- Closes the outlet in a potato peeler's drum while 15 kg of potatoes are flung round inside.
- Drum: outside radius 238. Outlet: 35° wide, heights 526 to 655 above the drum's base.
- A foam gasket, 5 mm thick and pressed to 3.6 mm, lies between drum and door and needs about 10 mm of width all round.
- An abrasive pad fills the outlet from the door's inner face.
- Two hanging arms, 160 mm apart, join its outer face and take all forces.
- It swings in a chute 200 mm wide inside, whose flat floor slopes down outward at 30° and meets the drum at height 500 in the middle and 513 at the chute's sides.
- Load: up to 330 N outward, spread over the outlet.
- Wet, with food contact. Yearly need 300.

The gasket must be pressed evenly, so the door follows the drum: a plate rolled to an inside radius of 238 + 3.6 = 241.6 mm. It spans 40° and heights 514 to 666, which gives the gasket 10 to 12 mm on every side. It clears the chute's floor by 16 mm in the middle and by 8 mm at the lower corners, which curve back to where the floor is higher.

Stiffness sets the thickness. Taken as a flat strip between the arms, a 3 mm plate bows 0.3 mm under 330 N. A 1.5 mm plate would bow about 2 mm, more than the gasket's 1.4 mm of squeeze, and could leak. So I take 3 mm 304, which also welds to the arms without burning through.

It is laser-cut with 5 mm corners and then rolled. It has no holes, so nothing has to be sealed and no screw touches the food.

The model, in FreeCAD:

```python
"""Door."""

import FreeCAD as App
import Part
from FreeCAD import Vector

R = 238
PLATE = 3
DOOR_ARC = 40
DOOR_Z = (514, 666)
DOOR_CORNER = 5
FOAM_SET = 3.6
r = R + FOAM_SET
t = PLATE
heights = DOOR_Z
middle = 180
arc = DOOR_ARC
corner = DOOR_CORNER

profile = Part.Face(Part.makePolygon([
    Vector(r, 0, heights[0]),
    Vector(r, 0, heights[1]),
    Vector(r + t, 0, heights[1]),
    Vector(r + t, 0, heights[0]),
    Vector(r, 0, heights[0]),
]))
plate = profile.revolve(Vector(0, 0, 0), Vector(0, 0, 1), arc)
plate.rotate(Vector(0, 0, 0), Vector(0, 0, 1), middle - arc / 2)

corners = [
    e for e in plate.Edges
    if isinstance(e.Curve, Part.Line) and abs(e.Curve.Direction.z) < 1e-6
]
plate = plate.makeFillet(corner, corners)

result = plate
Part.show(result)
```
